Job: carry an encoder's glass code disc and its turn-counting magnet on the rear end of a motor shaft, at up to 5000 rpm and 110 °C.

Heights start where the shaft's end stub begins and rise to the rear.
- Stub: 4.98 mm across and 6.5 mm long, with a flat 0.7 mm deep over its last 5 mm. It starts at a shoulder 5.9 mm across, whose 0.3 mm chamfer leaves it flat out to 5.3 mm.
- Code disc: 20 mm across, 8 mm bore, 0.7 mm thick, underside at 7.7 mm. During assembly it is shifted sideways by up to 0.15 mm until its track runs true, and is then fixed. The track, at radius 7.7 mm, is read from the rear.
- Magnet: 6 mm across, 2 mm thick, rear face at 9.1 mm. Its field must reach sensors behind it undisturbed.
- Room: 20.7 mm across; a fixed plate lies 0.5 mm below the start, and a circuit board at 10.9 mm.

The hub must come off again for service. Yearly need: 20,000.

Steel would draw the magnet's field away from the sensors, so the hub is aluminium. It is turned from bar, with disc seat and bore cut in one chucking so that they run true to each other.

The body is 10 mm across and gives the disc a shoulder 1 mm wide under its 8 mm bore. Above that, a 7.7 mm spigot leaves the 0.15 mm a side for centring; the disc is then bonded.

A pocket of 6.05 mm, 2 mm deep, takes the magnet flush with the rear end. Its floor is 7.1 mm up, so the stub ends 0.6 mm short of it.

An M2.5 set screw, 3.8 mm from the front end, bears on the shaft's flat. It stops the hub turning and lets it come off. The wall there is 2.5 mm thick, and a 3 mm screw ends just inside the outside diameter.

The hub stands on the shaft's shoulder, which is flat only to 5.3 mm. A 0.2 mm chamfer would open the bore to 5.4 mm at the front, and the hub would slide 0.05 mm too far and stop on the shoulder's chamfer. So the bore's front edge is broken by only 0.05 mm: it opens to 5.1 mm, which leaves a flat ring 0.1 mm wide under the hub. The chamfer on the stub's end leads the hub on. The corner at the stub's foot must be as sharp as the bore's edge, so the shaft's designer is asked for a radius of 0.05 mm at most there.

The model, in build123d:

```python
"""Encoder hub. Its z = 0 is the front end, where the shaft's stub begins; the constants ending in _Z count from the motor's mounting face, 81.5 mm further forward."""

from build123d import *

FRAME = 38
STUB_D = 5
STUB_Z = 81.5
CODE_HUB_D = 10
CODE_DISC_Z = 89.2
CODE_DISC_BORE = 8
CODE_HUB_END_Z = 90.6
CODE_SEAT_D = CODE_DISC_BORE - 0.3  # room to centre the track on the shaft's true axis
COUNT_MAGNET = (6, 2)
SET_SCREW_Z = 85.3
BORE_EDGE = 0.05  # only broken, since the shaft's shoulder is flat no further out than 5.3


def half_section(*points):
    """The half section of a turned shape, from (diameter, z) pairs."""
    with BuildSketch(Plane.XZ) as section:
        Polygon(*[(d / 2, z) for d, z in points], align=None)
    return section.sketch


def level(y):
    """A plane square to Y, its normal along +Y; sketch x is -X, sketch y is Z."""
    return Plane((0, y, 0), x_dir=(-1, 0, 0), z_dir=(0, 1, 0))


def top_holes(places, d, y):
    """Radial holes from the +Y side in to y, at (X, Z)."""
    with BuildPart() as holes:
        with BuildSketch(level(y)):
            with Locations([(-x, z) for x, z in places]):
                Circle(d / 2)
        extrude(amount=FRAME)
    return holes.part


CODE_HUB_L, CODE_SEAT = CODE_HUB_END_Z - STUB_Z, CODE_DISC_Z - STUB_Z
CODE_HUB_OUTSIDE = [(CODE_SEAT_D - 0.4, CODE_HUB_L), (CODE_SEAT_D, CODE_HUB_L - 0.2), (CODE_SEAT_D, CODE_SEAT), (CODE_HUB_D, CODE_SEAT), (CODE_HUB_D, 0)]
CODE_HUB_INSIDE = [(COUNT_MAGNET[0] + 0.05, CODE_HUB_L), (COUNT_MAGNET[0] + 0.05, CODE_HUB_L - COUNT_MAGNET[1]), (STUB_D, CODE_HUB_L - COUNT_MAGNET[1]), (STUB_D, BORE_EDGE), (STUB_D + 2 * BORE_EDGE, 0)]

with BuildPart() as hub:
    revolve(half_section(*CODE_HUB_OUTSIDE[::-1], *CODE_HUB_INSIDE), Axis.Z)
    add(top_holes([(0, SET_SCREW_Z - STUB_Z)], 2.5, 0), mode=Mode.SUBTRACT)

result = hub.part
```
